Under the turntable of a large robot hangs a dog that hits a stop when the robot over-travels. This bracket holds the dog. Measure from the turning axis and the table's underside.

- Table: three M12 threads, 21 deep, at radius 281, spaced 34 mm along the tangent. Two hardened 16 mm dowels stand 20 mm proud, 70 mm either side of the middle one, in holes with a position of 0.04 mm.
- Dog: a steel angle that lies against a flat face at 300 mm, with four M12 screws 38 mm below the table, at ±17 and ±51.
- The stop pushes the dog sideways at radius 410: 43 kN at the drive's peak, up to 110 kN in a crash. The dog may bend; the bracket must stay on.
- Keep outside radius 260 and within 100 mm below the table.
- 400 a year.

The push acts 129 mm outside the dowels, so it twists the bracket as well as shearing it. At 43 kN each dowel takes 21.5 kN of shear and 43 × 129/140 = 40 kN of twist, 45 kN together, or 224 MPa in the pin. In a crash that becomes about 115 kN, which presses the bore at 360 MPa. It may set a little there, but the pins hold.

Both dowels must share, so neither gets a slot. The bores are 16.10 mm H7, 22 deep, cut in one set-up to a position of 0.04. The table's holes may be out by as much, so the two pitches can differ by 0.08 mm. In bores of 16.05 mm an m6 dowel of up to 16.018 mm would have only 0.032 mm of play, and some brackets wouldn't go on; 16.10 mm leaves at least 0.082 mm.

With the pitches furthest apart, one dowel bears all the shear first. At 43 kN that makes 58 kN with its twist, or 291 MPa. In a crash it makes up to 150 kN, or 744 MPa, where a hardened pin shears at about 900. Its bore is then pressed at 470 MPa, and as it sets, the other dowel comes to bear too.

The body is a 176 mm length sawn from 38.1 × 63.5 mm S355 bar, which needs no other shaping. It clears radius 260 by 1.9 mm. Three 13.5 mm holes run down through it. The dog's four M12 threads, 24 deep, lie between and beside them.

The model, in build123d:

```python
"""Dog bracket. Z is the turning axis and points up, X points out toward the dog, and the table's underside is at Z = 322."""

import math
from collections import namedtuple
from build123d import *

X, Y, Z = Vector(1, 0, 0), Vector(0, 1, 0), Vector(0, 0, 1)
STOCK = 3  # on the machined faces of castings
LEAD = 0.8  # lead-in chamfers
PIN_PLAY = 0.1  # the table's pitch and the bracket's can differ by 0.08, and an m6 dowel is up to 0.018 over its size
PITCH = {4: 0.7, 5: 0.8, 6: 1, 8: 1.25, 10: 1.5, 12: 1.75, 16: 2, 20: 2.5}
TAP_DRILL = {4: 3.3, 5: 4.2, 6: 5, 8: 6.8, 10: 8.5, 12: 10.2, 16: 14, 20: 17.5}
CLEARANCE = {4: 4.5, 5: 5.5, 6: 6.6, 8: 9, 10: 11, 12: 13.5, 16: 17.5, 20: 22}
SINK = {6: 11, 8: 15, 10: 17.5, 12: 20, 16: 26}
Facing = namedtuple("Facing", "at way d inner height", defaults=(0, STOCK))
Flat = namedtuple("Flat", "at way along length width height corner", defaults=(STOCK, 10))
Bore = namedtuple("Bore", "at way d depth inner fit", defaults=(0, True))
Spigot = namedtuple("Spigot", "at way d height outer")
BackFacing = namedtuple("BackFacing", "at way d inner height")
LineBore = namedtuple("LineBore", "at way d depth inner")  # too deep for an end mill: the boring head takes all of it
ClipGroove = namedtuple("ClipGroove", "at way d width inner")
Groove = namedtuple("Groove", "at way circles")  # for an O-ring that runs round these circles (u, v, radius), listed anticlockwise
Slot = namedtuple("Slot", "at way along width length depth")
Holes = namedtuple("Holes", "at way d depth thread tap sink sunk reamed pitch blind", defaults=(0, 0, 0, 0, False, 0, False))
Reducer = namedtuple("Reducer", "spigot spigot_height flange flange_height body body_height bore rear face hollow pilot pilot_height "
                                "case_bolts carrier_bolts dowels dowel_room", defaults=(None, (0, 0)))
Bolts = namedtuple("Bolts", "size radius angles")


def cos(angle):
    return math.cos(math.radians(angle))


def sin(angle):
    return math.sin(math.radians(angle))


def frame(at, way, along=None):
    """The plane at a point that looks along way; its x is along, or else the first axis that lies in it."""
    return Plane(Vector(at), x_dir=along or (Y if abs(Vector(way).X) > 0.9 else X), z_dir=way)


def evenly(count, first=0):
    return tuple(first + 360 * k / count for k in range(count))


def corners(u, v):
    return [(u, v), (-u, v), (-u, -v), (u, -v)]


def tapped(at, way, size, length, through=False):
    """Tapped holes; a blind one is drilled deeper than its thread, for the tap's lead and the drill's point."""
    depth = length if through else length + math.ceil(1.5 * PITCH[size] + TAP_DRILL[size] / 5)
    return Holes(at, way, TAP_DRILL[size], depth, size, length, pitch=PITCH[size])


def cleared(at, way, size, depth, sunk=0):
    return Holes(at, way, CLEARANCE[size], depth, sink=SINK[size] if sunk else 0, sunk=sunk)


J1_REDUCER = Reducer(460, 20, 520, 73, 464, 108, 390, -30, 112, 138, 200, 8, Bolts(12, 245, evenly(24, 7.5)), Bolts(16, 150, evenly(18)))
O_RING_GROOVE = (4, 2.4)
BASE_SEAT = 210
TABLE_BOTTOM = BASE_SEAT + J1_REDUCER.face
BRACKET_SIZE, BRACKET_FRONT, BRACKET_SCREWS, BRACKET_DOWELS, BRACKET_DOWEL = (38.1, 176, 63.5), 300, (-34, 0, 34), (-70, 70), (16, 40)
DOG_SCREWS, DOG_SCREW_HEIGHT = (-51, -17, 17, 51), 284


def outline(plane, points):
    """A sketch through points (u, v) or (u, v, corner radius)."""
    with BuildSketch(plane) as sketch:
        Polygon(*[p[:2] for p in points], align=None)
        for u, v, radius in (p for p in points if len(p) > 2):
            fillet(sketch.vertices().sort_by_distance((u, v, 0))[0], radius)
    return sketch.sketch


def oblong(u, v, length, width, radius=0):
    return [(u + a, v + b, radius) if radius else (u + a, v + b) for a, b in corners(length / 2, width / 2)]


def prism(plane, points, height, edge=0, taper=0):
    """An outline extruded along its plane's normal; edge rounds both of its rims."""
    with BuildPart() as part:
        extrude(outline(plane, points), height, dir=plane.z_dir, taper=taper)
        if edge:
            rims = part.faces().sort_by(Axis(plane.origin, plane.z_dir))
            fillet(rims[0].edges() + rims[-1].edges(), edge)
    return part.part


def round_body(profile):
    with BuildPart() as part:
        revolve(outline(Plane.XZ, profile), Axis.Z)
    return part.part


def turned(profile, at=(0, 0, 0), way=Z, mode=Mode.ADD):
    """A profile of (radius, height) revolved about way, at one point or at each of a list."""
    with Locations(*[frame(p, way) for p in (at if isinstance(at, list) else [at])]):
        add(round_body(profile), mode=mode)


def band(inner, outer, z0, z1):
    return [(inner / 2, z0), (outer / 2, z0), (outer / 2, z1), (inner / 2, z1)]


def belt_arcs(circles, grow=0):
    """Where a belt round the circles lies on each of them: start, middle and end, and the radius."""
    leave = [math.degrees(math.atan2(q - v, p - u) - math.acos((r - s) / math.hypot(p - u, q - v)))
             for (u, v, r), (p, q, s) in zip(circles, circles[1:] + circles[:1])]
    spans = [(a, (b - a) % 360) for a, b in zip(leave[-1:] + leave, leave)]
    return [([Vector(u + (r + grow) * cos(a + t * turn), v + (r + grow) * sin(a + t * turn)) for t in (0, 0.5, 1)], r + grow)
            for (u, v, r), (a, turn) in zip(circles, spans)]


def belt(circles, grow=0):
    if len(circles) == 1:
        return Wire.make_circle(circles[0][2] + grow, Plane(circles[0][:2]))
    arcs = [points for points, _ in belt_arcs(circles, grow)]
    return Wire([edge for a, b in zip(arcs, arcs[1:] + arcs[:1]) for edge in (Edge.make_three_point_arc(*a), Edge.make_line(a[2], b[0]))])


def machine(cuts):
    """Takes a table of cuts out of the part that is being built."""
    for cut in cuts:
        if isinstance(cut, Flat):
            add(prism(frame(cut.at, cut.way, cut.along), oblong(0, 0, cut.length, cut.width, cut.corner), cut.height), mode=Mode.SUBTRACT)
            continue
        if isinstance(cut, Slot):
            with BuildSketch(frame(cut.at, cut.way, cut.along)) as slot:
                SlotOverall(cut.length, cut.width)
            extrude(slot.sketch, cut.depth, dir=-cut.way, mode=Mode.SUBTRACT)
            continue
        if isinstance(cut, Groove):
            outer, inner = (frame(cut.at, cut.way) * Face(belt(cut.circles, s * O_RING_GROOVE[0] / 2)) for s in (1, -1))
            extrude(outer - inner, O_RING_GROOVE[1], dir=-cut.way, mode=Mode.SUBTRACT)
            continue
        if isinstance(cut, Facing):
            profile = band(0, cut.d, 0, cut.height)
        elif isinstance(cut, BackFacing):
            profile = band(cut.inner, cut.d, -cut.height, 0)
        elif isinstance(cut, LineBore):
            profile = band(0, cut.d, -cut.depth, 0)
        elif isinstance(cut, ClipGroove):
            profile = band(0, cut.d, 0, cut.width)
        elif isinstance(cut, Spigot):
            r, top = cut.d / 2, cut.height
            profile = [(r, 0), (cut.outer / 2, 0), (cut.outer / 2, top), (r - LEAD, top), (r, top - LEAD)]
        elif isinstance(cut, Bore):
            r = cut.d / 2
            profile = [(0, -cut.depth), (r, -cut.depth), *([(r, -LEAD), (r + LEAD, 0)] if cut.fit else [(r, 0)]), (0, 0)]
        else:
            steps = [(cut.d, cut.depth)] * (cut.depth > cut.tap) + [(cut.thread, cut.tap)] * bool(cut.thread) + [(cut.sink, cut.sunk)] * bool(cut.sink)
            tops = [-depth for _, depth in steps[1:]] + [STOCK if cut.sink else 0]
            profile = [(0, -cut.depth), *[(d / 2, z) for (d, depth), top in zip(steps, tops) for z in (-depth, top)], (0, tops[-1])]
        turned(profile, cut.at, cut.way, Mode.SUBTRACT)


BRACKET_HOLES, BRACKET_PINS = ([Vector(BRACKET_FRONT - BRACKET_SIZE[0] / 2, y, TABLE_BOTTOM) for y in row] for row in (BRACKET_SCREWS, BRACKET_DOWELS))
BRACKET_BOTTOM = TABLE_BOTTOM - BRACKET_SIZE[2]
BRACKET_CUTS = [cleared([p - Z * BRACKET_SIZE[2] for p in BRACKET_HOLES], -Z, 12, BRACKET_SIZE[2]),
                tapped([Vector(BRACKET_FRONT, y, DOG_SCREW_HEIGHT) for y in DOG_SCREWS], X, 12, 24)]
BRACKET_BORES = [Bore(at, Z, BRACKET_DOWEL[0] + PIN_PLAY, BRACKET_DOWEL[1] / 2 + 2) for at in BRACKET_PINS]


def bracket_blank():
    return prism(Plane.XY.offset(BRACKET_BOTTOM), oblong(BRACKET_FRONT - BRACKET_SIZE[0] / 2, 0, *BRACKET_SIZE[:2]), BRACKET_SIZE[2])


with BuildPart() as bracket:
    add(bracket_blank())
    machine(BRACKET_BORES + BRACKET_CUTS)

result = bracket.part
```
